Two of these, set face to face, make the rim of a delivery robot's small front wheel. Measured from the wheel's mid-plane, each carries half of a foam-filled 2.50-4 tyre with a 102 mm seat and a bead edge 18 mm out. It also holds one 608 bearing, 8 × 22 × 7 mm, whose outer face must be 26 mm out; an 8 mm axle passes through. The fork's legs are 36 mm from the mid-plane. Kerbs load the wheel with up to 1.3 kN, and it runs through rain and winter grit. At four per robot we build 80 a year.

A foam-filled tyre can't be deflated to lever it over a flange, which is why the rim splits in the middle. Each half is turned from 6061-T6 bar, so the tyre seat and bearing seat run true to each other; the dish is then milled and the part anodised.

The wheel turns round a still axle, so the load travels round the bearing's outer ring. Its seat is 0.012 mm under 22 mm to hold that ring tight. An 18 mm recess, 8 mm deep in the joint face, takes a sleeve that centres the two halves.

Three 6.6 mm holes on a 32 mm radius take M6 bolts through a 6 mm web. Between them, three ribs 4 mm wide and 8 mm high tie the hub to the rim. The wall under the tyre is 4 mm thick, and a 114 mm flange holds the bead.

The part in CadQuery (millimetres):

```python
"""Front rim. One half; z = 0 is the middle of the wheel."""

import math
import cadquery as cq

FRONT_SEAT_R, FRONT_BEAD, FRONT_HUB_R, FRONT_HUB_W = 51, 18, 16, 26  # 4 inch rim; widths from the middle
FRONT_WEB, FRONT_RIB_H, FRONT_DISH_R, FRONT_BOLT_R = 6, 14, 47, 32
RIM_SLEEVE = (14, 18, 8)
SEAT_PRESS = 0.012
CLEAR = {3: 3.4, 4: 4.5, 5: 5.5, 6: 6.6, 8: 9}
BEARINGS = {608: (8, 22, 7), 6001: (12, 28, 8), 6004: (20, 42, 12), 6804: (20, 32, 7), 6900: (10, 22, 6), 6902: (15, 28, 7)}


def polar(r, angle):
    return (r * math.cos(math.radians(angle)), r * math.sin(math.radians(angle)))


def chamfered(corners):
    """An outline from corners (x, y) or (x, y, chamfer)."""
    points = []
    for k, corner in enumerate(corners):
        here = cq.Vector(*corner[:2])
        ways = [(cq.Vector(*corners[n % len(corners)][:2]) - here).normalized() for n in (k - 1, k + 1)]
        points += [here + way * corner[2] for way in ways] if len(corner) > 2 else [here]
    return [(p.x, p.y) for p in points]


def turned(section):
    """A solid about z from a half section of corners (r, z) or (r, z, chamfer)."""
    return cq.Workplane("XZ").polyline(chamfered(section)).close().revolve(360, (0, 0, 0), (0, 1, 0))


HUB_SEAT_R = (BEARINGS[608][1] - SEAT_PRESS) / 2
FRONT_RIM_SECTION = [
    (8.5, RIM_SLEEVE[2]),
    (RIM_SLEEVE[1] / 2, RIM_SLEEVE[2]),
    (RIM_SLEEVE[1] / 2, 0, 0.4),
    (FRONT_SEAT_R, 0, 0.8),
    (FRONT_SEAT_R, FRONT_BEAD),
    (FRONT_SEAT_R + 6, FRONT_BEAD, 0.5),
    (FRONT_SEAT_R + 6, FRONT_BEAD + 3, 1),
    (FRONT_DISH_R, FRONT_BEAD + 3),
    (FRONT_DISH_R, FRONT_WEB),
    (FRONT_HUB_R, FRONT_WEB),
    (FRONT_HUB_R, FRONT_HUB_W, 0.8),
    (HUB_SEAT_R, FRONT_HUB_W, 0.5),
    (HUB_SEAT_R, FRONT_HUB_W - 7),
    (8.5, FRONT_HUB_W - 7),
]
FRONT_BOLTS = [polar(FRONT_BOLT_R, a) for a in (0, 120, 240)]


def front_rim_rib(width=4, fillet=4.5):
    """A rib along +x from hub to dish wall, with its root fillets drawn in."""

    def root(wall_r, centre_r, side):
        """Points of a root fillet: on the wall, halfway, on the rib's flank."""
        y = width / 2 + fillet
        centre = cq.Vector(math.sqrt(centre_r**2 - y**2), y)
        to_wall = centre.normalized() * side
        to_rib = cq.Vector(0, -1)
        middle = centre + (to_wall + to_rib).normalized() * fillet
        wall = centre.normalized() * wall_r
        return [(wall.x, wall.y), (middle.x, middle.y), (centre.x, width / 2)]

    hub = root(FRONT_HUB_R, FRONT_HUB_R + fillet, -1)
    dish = root(FRONT_DISH_R, FRONT_DISH_R - fillet, 1)
    hub_low = [(x, -y) for x, y in hub]
    dish_low = [(x, -y) for x, y in dish]
    return (
        cq.Workplane("XY", origin=(0, 0, FRONT_WEB))
        .moveTo(*hub[0])
        .threePointArc(hub[1], hub[2])
        .lineTo(*dish[2])
        .threePointArc(dish[1], dish[0])
        .threePointArc((FRONT_DISH_R, 0), dish_low[0])
        .threePointArc(dish_low[1], dish_low[2])
        .lineTo(*hub_low[2])
        .threePointArc(hub_low[1], hub_low[0])
        .threePointArc((FRONT_HUB_R, 0), hub[0])
        .close()
        .extrude(FRONT_RIB_H - FRONT_WEB)
    )


rim = turned(FRONT_RIM_SECTION)
for angle in (60, 180, 300):
    rim = rim.union(front_rim_rib().rotate((0, 0, 0), (0, 0, 1), angle))

bolts = cq.Workplane("XY").pushPoints(FRONT_BOLTS).circle(CLEAR[6] / 2).extrude(FRONT_HUB_W)

result = rim.cut(bolts)
```
